A guard tube, 35 mm across, must stand on the left front corner of a mower's beam and come off with hand tools. It runs back over the machine to a second foot at the rear, and is joined to its twin on the right. Coordinates run left from the centreline, forward from the middle track roller, and up from the floor. The beam's top is level at z = 414. Beyond a line from (205, 680) to (249, 606) it falls away outward at 36 degrees. It offers an M8 thread on the level part at (143, 664), and another square to the slope, whose axis meets the beam's top at (246, 631). The tube's axis meets z = 418 at (180, 640) and rises rearward, 13 degrees outward and 42 degrees above level. There is room for its end to pass below the beam's top: an opening 40 wide and 55 long, in line with the tube, from 30 ahead of that point to 25 behind it. A branch may push the guard with 500 N, downward or level. It stands in rain and mud. 150 a year are needed.

The seat has two faces, so the foot does too: 4 mm S235 with one 36 degree bend along the beam's own crease. One bolt holds each face. They stand about 110 mm apart on either side of the tube, and because their axes differ the foot cannot slide off in any one direction. The tube passes through the plate, so it can be welded above and below. The bead below has 2.5 mm of room on either side of the tube. Ahead of and behind it the hole reaches about 1 mm past the beam's opening, so there the bead must be dressed flush with the plate, or the foot will not lie flat. A laser cuts square to the sheet while the tube leans, so the hole is an ellipse drawn out by 4.5 mm, about 57 × 35.3 mm. That leaves some 8 to 10 mm of plate ahead of and behind it. The level part narrows to a tongue, 32 mm deep, which reaches the inner bolt.

CAD program (CadQuery, mm):

```python
"""Left front foot. x is left, y rearward and z up, so what lies forward of the middle roller has a negative y.
The bolts are placed on the foot's upper face."""

import math
import cadquery as cq

X = cq.Vector(1, 0, 0)
Z = cq.Vector(0, 0, 1)
CLEAR = {4: 4.5, 6: 6.6, 8: 9, 10: 11, 12: 13.5}  # ISO 273 medium
SIDE_X = 450
SIDE_T = 10
BEAM_T, BEAM_Z = 4, 410
BEAM_KNEE = cq.Vector(203, -681, BEAM_Z)
BEAM_NOSE = cq.Vector(232, -725, 375)
BEAM_TIP = cq.Vector(SIDE_X + SIDE_T, -586, 283)
TUBE_D = 35
FOOT_T = 4
HOOP = [cq.Vector(180, -640, BEAM_Z + BEAM_T + FOOT_T), cq.Vector(235, -408, 632)]


def offset(plane, d):
    return cq.Plane(plane.origin + plane.zDir * d, plane.xDir, plane.zDir)


def onto(plane, p, way):
    """p, moved along way into the plane."""
    p = cq.Vector(p)
    return p + way * ((plane.origin - p).dot(plane.zDir) / way.dot(plane.zDir))


def flat(plane, *points):
    return [plane.toLocalCoords(p).toTuple()[:2] for p in points]


WING = cq.Plane(BEAM_KNEE, BEAM_NOSE - BEAM_KNEE, (BEAM_NOSE - BEAM_KNEE).cross(BEAM_TIP - BEAM_KNEE))
FRONT_FOOT_BOLTS = [cq.Vector(143, -664, HOOP[0].z), onto(offset(WING, BEAM_T + FOOT_T), (248, -632, 0), Z)]
FRONT_LEG = (HOOP[1] - HOOP[0]).normalized()

z, under = HOOP[0].z - FOOT_T, offset(WING, BEAM_T)
level = cq.Plane((0, 0, z), (1, 0, 0), (0, 0, 1))
crease = [onto(under, (0, y, z), X) for y in (-680, -606)]

# The bend's inside radius is the sheet's thickness; both panels stop short of the crease by back
along = (crease[1] - crease[0]).normalized()
out, on = along.cross(Z), along.cross(under.zDir)
angle = Z.getAngle(under.zDir)
back = FOOT_T * math.tan(angle / 2)


def set_back(corner, end, way):
    """The point on the side from corner to end that lies back from the crease."""
    side = end - corner
    return corner + side * (back / side.dot(way))


top = [cq.Vector(x, y, z) for x, y in [(154, -606), (154, -648), (128, -648), (128, -680)]]
top_edge = [set_back(crease[0], top[-1], -out), set_back(crease[1], top[0], -out)]
flange = [onto(under, (268, -618, 0), Z), onto(under, (256, -652, 0), Z)]
flange_edge = [set_back(crease[0], flange[-1], on), set_back(crease[1], flange[0], on)]

top_panel = (
    cq.Workplane(level)
    .polyline(flat(level, *top_edge, *top))
    .close()
    .pushPoints(flat(level, FRONT_FOOT_BOLTS[0]))
    .circle(CLEAR[8] / 2)
    .extrude(FOOT_T)
)
flange_panel = (
    cq.Workplane(under)
    .polyline(flat(under, *flange_edge, *flange))
    .close()
    .pushPoints(flat(under, FRONT_FOOT_BOLTS[1]))
    .circle(CLEAR[8] / 2)
    .extrude(FOOT_T)
)

# The bend is as wide as the edges that the two panels share
low = max((e[0] - crease[0]).dot(along) for e in (crease, top_edge, flange_edge))
high = min((e[1] - crease[0]).dot(along) for e in (crease, top_edge, flange_edge))
bend = (
    cq.Workplane(cq.Plane(crease[0] - out * back + along * low, along, out))
    .rect(high - low, FOOT_T, centered=False)
    .revolve(math.degrees(angle), (0, -FOOT_T, 0), (1, -FOOT_T, 0))
)

# The square-cut hole through which the slanted guard tube passes
rise = FRONT_LEG.dot(Z)
run = (FRONT_LEG - Z * rise).normalized()
lead = FOOT_T * math.sqrt(1 - rise ** 2) / rise
r = TUBE_D / 2 + 0.15
socket = (
    cq.Workplane(cq.Plane(HOOP[0], run, Z))
    .moveTo(-lead, -r)
    .lineTo(0, -r)
    .ellipseArc(r / rise, r, -90, 0)
    .ellipseArc(r / rise, r, 0, 90)
    .lineTo(-lead, r)
    .ellipseArc(r / rise, r, 90, 270)
    .close()
    .extrude(3 * FOOT_T, both=True)
)

result = top_panel.union(bend, tol=1e-5).union(flange_panel, tol=1e-5).cut(socket)
```
